The processor on a vehicle radio's control board makes noise that the receiver can hear. Please design a screen for it. From the centre of the screened area, parts cover 40 mm lengthwise and 42 mm across, and stand up to 6 mm high. Four M3 pan-head screws, with heads 5.6 mm across, hold the board to the metal chassis at ±17 mm lengthwise and ±27 mm across; the board has bare earthed copper round them. Tracks leave the area at both ends, lengthwise. Cables cross 12 mm above the board. The screen must come off for repair, and it rides in a vehicle on rough roads. Yearly need: 10,000.

The four board screws can hold the screen as well, so it needs no solder and comes off with a screwdriver. Their heads press it onto the earthed copper, and tin plating keeps that contact good.

It is a hat section in 0.3 mild steel, 44 long. The channel is 43.7 wide inside and 6.7 high, which clears the parts by 0.85 a side and 0.7 on top, and it ends 5 below the cables. The feet reach 31.5 from the centre. That leaves 2.9 of metal outside the 3.2 holes, and the screw heads stand clear of the bends.

Both ends are open. The tracks leave there, and a section with only four parallel bends is simple to make in a progressive die. Some noise will leak from the ends, so the effect on the receiver is to be measured.

The part in FreeCAD (millimetres):

```python
"""Control shield."""

import FreeCAD as App
import Part
from FreeCAD import Vector

SCREW_HOLE = 3.2
TIN = 0.3
BEND = 0.5  # inside radius
LONG = 44
WALL = 22  # to the middle of the sheet
HIGH = 7
FOOT = 31.5


def hat(t, wall, high, foot):
    """Outline of the bent sheet, with sharp corners."""
    over = [(wall + t / 2, high), (wall + t / 2, t), (foot, t)]
    under = [(foot, 0), (wall - t / 2, 0), (wall - t / 2, high - t)]
    half = over + under
    return half + [(-y, z) for y, z in half[::-1]]


def long_edges(shape):
    """Edges along X, without those at the ends of the feet."""
    return [
        e
        for e in shape.Edges
        if e.BoundBox.XLength > LONG / 2 and abs(e.CenterOfMass.y) < FOOT - TIN
    ]


def is_inside(edge):
    """True for an edge between the bottom and the top of the sheet."""
    return TIN / 2 < edge.CenterOfMass.z < HIGH - TIN / 2


points = [Vector(-LONG / 2, y, z) for y, z in hat(TIN, WALL, HIGH, FOOT)]
outline = Part.makePolygon(points + points[:1])
sheet = Part.Face(outline).extrude(Vector(LONG, 0, 0))

# inside of the bends, then outside
sheet = sheet.makeFillet(BEND, [e for e in long_edges(sheet) if is_inside(e)])
sheet = sheet.makeFillet(
    BEND + TIN, [e for e in long_edges(sheet) if not is_inside(e)]
)

screw_holes = [
    Part.makeCylinder(SCREW_HOLE / 2, 1.5, Vector(x, y, -0.5))
    for x in (-17, 17)
    for y in (-27, 27)
]

result = sheet.cut(Part.makeCompound(screw_holes))
Part.show(result)
```
